The wheels of a sewer crawler slide onto hexagonal shafts and have to come off with one tool. This part keeps a wheel on.

- Hub face: flat, at the bottom of a recess 65 mm wide and 25 mm deep, with a hexagon hole 12.1 mm across flats.
- Shaft end: 0.3 mm below that face, with a central M6 thread 13 mm deep.
- Outward pull: 200 N, with the crawler's whole weight skidding sideways on one wheel.
- Nothing may stand proud that catches rags.
- It works in sewage and grit and is removed often.

The cap has to clamp the hub, not the shaft. As the shaft ends 0.3 mm short, a plain flat disc does that.

The hexagon's corners reach 14 mm across, so I make the disc 24 mm wide, which leaves a 5 mm ring of contact even at the corners. Over that ring 200 N is a trifle.

A countersunk M6 × 16 leaves nothing standing out. Its head is 13.4 mm wide and its cone 3.4 mm deep. At 5 mm thick the cap keeps 1.6 mm of straight hole under the cone, and the screw still engages 10.7 mm of the 13 mm thread.

Stainless 304 stands the sewage. The whole piece is turned from bar, countersink included, with a 1 mm chamfer on the outer edge. Tumbling takes off the burrs.

The model, in CadQuery:

```python
"""Wheel cap."""

import cadquery as cq

# (diameter, z) round the half section, with the 1 mm chamfer on the top rim
WHEEL_CAP = [(6.6, 0), (24, 0), (24, 5 - 1), (24 - 2 * 1, 5), (13.44, 5), (6.6, 1.58)]

result = (
    cq.Workplane("XZ")
    .polyline([(d / 2, z) for d, z in WHEEL_CAP])
    .close()
    .revolve(360, (0, 0), (0, 1))
)
```
